An electric actuator raises a pair of sweeper brushes. Its fixed end needs an anchor under a frame tube.
- Datum: the axis of the actuator's 8 mm pin, which lies 25 mm below the tube.
- The tube is 40 mm square with 5 mm corner radii, and runs parallel to the pin's axis.
- The actuator's fork is 20 mm square outside, with a slot 6.6 mm wide that reaches 26 mm from the pin toward the rod.
- The actuator lies nearly level, across the tube, and swings up to 5° either way.
- It pushes and pulls with 750 N, at most 1,000 N.
- Road dirt and water; 400 a year.

The force runs across the tube, 25 mm below it, so the lug is a short bracket in bending. I cut it from 6 mm S235 plate by laser, which fits the fork's 6.6 mm slot with 0.6 mm to spare, and weld it to the tube.

Its root is 30 mm wide, the whole flat of the tube between the corner radii. There 1,000 N × 25 mm over 900 mm³ gives 28 MPa. From the root it tapers to 22 mm at its lower end, with 9 mm corners, so it stays well inside the slot's 26 mm as the actuator swings.

The pin's hole is drilled to 8.2 mm after cutting, as the pin turns in it. About 8 mm of metal remains on each side, and 7 mm below.

The part in FreeCAD (millimetres):

```python
"""Actuator lug. Welded under the frame tube. The pin's axis is z, and y points up; one face of the plate lies on z = 0."""

import FreeCAD as App
import Part
from FreeCAD import Vector

DECK_TOP = 440
DECK_T = 3
DECK_UNDER = DECK_TOP - DECK_T
TUBE = 40
TUBE_R = 5
RAIL_UNDER = DECK_UNDER - TUBE
ANCHOR_Z = 372
ANCHOR_T = 6
ANCHOR_EYE = 11
CLEVIS_HOLE = 8.2

half, top, eye = TUBE / 2 - TUBE_R, RAIL_UNDER - ANCHOR_Z, ANCHOR_EYE
points = [(-half, top), (-eye, -eye), (eye, -eye), (half, top)]
outline = Part.makePolygon([Vector(x, y, 0) for x, y in points + points[:1]])
part = Part.Face(outline).extrude(Vector(0, 0, ANCHOR_T))

# Round the two lower corners about the eye
corners = [
    e for e in part.Edges
    if abs(e.CenterOfMass.z - ANCHOR_T / 2) < 1e-6 and e.CenterOfMass.y < 0
]
part = part.makeFillet(eye - 2, corners)
part = part.cut(Part.makeCylinder(CLEVIS_HOLE / 2, ANCHOR_T))

result = part
Part.show(result)
```
